Operators lean on this bar, with up to 300 N, when they reach through the open front of an assembly cell to load it, and its colour has to mark the edge of the danger zone. It lies on a 45 mm wide aluminium rail between two posts 1,790 mm apart, flush with the rail's front face, and is held by M5 nuts in the rail's 10 mm slot, whose middle is 22.5 mm behind that face. The hall is dry, sleeves and bare forearms slide over the bar all day, and 30 are needed a year.

The bar needs a smooth, closed shape that forearms can slide over. Square steel tube has that as bought: 34.925 mm across, 2 mm wall, 3 mm corner radius. It is sawn to 1,788 mm, which leaves 1 mm at each post, drilled in a jig and powder-coated yellow.

It rests on the rail along its whole length, so the operator's weight doesn't bend it, and the screws only keep it in place. Five are enough.

Their heads lie inside, on the lower wall, where no sleeve can catch. Each has a 5.5 mm hole below and a 9.5 mm hole above, through which the 8.5 mm head and its key pass. Left open and with sharp rims, these five upper holes would scratch forearms and catch sleeves in the very face that they slide over. So each upper rim has a 0.5 mm chamfer, cut before coating, which makes it 10.5 mm across. Five low-domed snap-in plugs for 9.5 mm holes in a 2 mm wall, with heads wider than the chamfer, go on the parts list and are pressed in once the screws are tight.

With the tube's front flush with the rail's, the slot's middle falls 5 mm behind the tube's own, so the row of holes is off centre by that much.

CAD program (build123d, mm):

```python
"""Sill. It runs along z from its left end, with y up and x toward the back; x = y = 0 is the middle of the tube, so its front face is x = -SILL_H / 2."""

from dataclasses import dataclass
from build123d import *

CUT = Mode.SUBTRACT
Y = Vector(0, 1, 0)
PITCH = {2: 0.4, 2.5: 0.45, 3: 0.5, 4: 0.7, 5: 0.8, 6: 1, 8: 1.25, 12: 1.75}
TAP_DRILL = {2: 1.6, 2.5: 2.05, 3: 2.5, 4: 3.3, 5: 4.2, 6: 5, 8: 6.8, 12: 10.2}
CLEARANCE = {2: 2.4, 2.5: 2.9, 3: 3.4, 4: 4.5, 5: 5.5, 6: 6.6, 8: 9}


@dataclass(frozen=True)
class Drilled:
    """A hole that enters at a point. kind: plain, tapped (d is the thread), reamed, or flat (a counterbore)."""

    at: Vector
    along: Vector
    d: float
    depth: float
    kind: str = "plain"
    sunk: float = 0
    through: bool = True

    @property
    def pilot_depth(self):
        return self.depth + (3 * PITCH[self.d] if self.kind == "tapped" and not self.through else 0)


def drill(holes):
    """Cuts the holes from the piece that is being built."""
    tools = []
    for hole in holes:
        r = hole.d / 2
        side = [(0, -1), (r, -1)]
        if hole.sunk:
            side = [(0, -8), (hole.sunk / 2 + 2, -8), (hole.sunk / 2 + 2, -2), (r, hole.sunk / 2 - r)]
        side.append((r, hole.depth))
        if hole.pilot_depth > hole.depth:
            r = TAP_DRILL[hole.d] / 2
            side += [(r, hole.depth), (r, hole.pilot_depth)]
        side.append((0, hole.pilot_depth + (0 if hole.through or hole.kind == "flat" else 0.6 * r)))
        half = Face(Wire.make_polygon([(x, 0, z) for x, z in side]))
        tools.append(Plane(hole.at, z_dir=hole.along) * Solid.revolve(half, 360, Axis.Z))
    if tools:
        add(tools, mode=CUT)


def clear_holes(points, along, thread, depth):
    return [Drilled(p, along, CLEARANCE[thread], depth) for p in points]


WIDTH = 1880
P = 45  # the profiles' grid
SILL_H, SILL_WALL, SILL_R, SILL_L, SILL_SCREWS = 34.925, 2, 3, WIDTH - 2 * P - 2, (-800, -470, 0, 470, 800)  # square tube


def sill_holes():
    """For the screws, and above each one for its head and key, with a 0.5 chamfer round the rim; a snap-in plug closes it."""
    row = lambda y: [Vector(P / 2 - SILL_H / 2, y, SILL_L / 2 + x) for x in SILL_SCREWS]
    return clear_holes(row(-SILL_H / 2), Y, 5, SILL_WALL) + [Drilled(p, -Y, 9.5, SILL_WALL, sunk=10.5) for p in row(SILL_H / 2)]


with BuildPart() as piece:
    with BuildSketch():
        RectangleRounded(SILL_H, SILL_H, SILL_R)
        RectangleRounded(SILL_H - 2 * SILL_WALL, SILL_H - 2 * SILL_WALL, SILL_R - SILL_WALL, mode=CUT)
    extrude(amount=SILL_L)
    drill(sill_holes())

result = piece.part
```
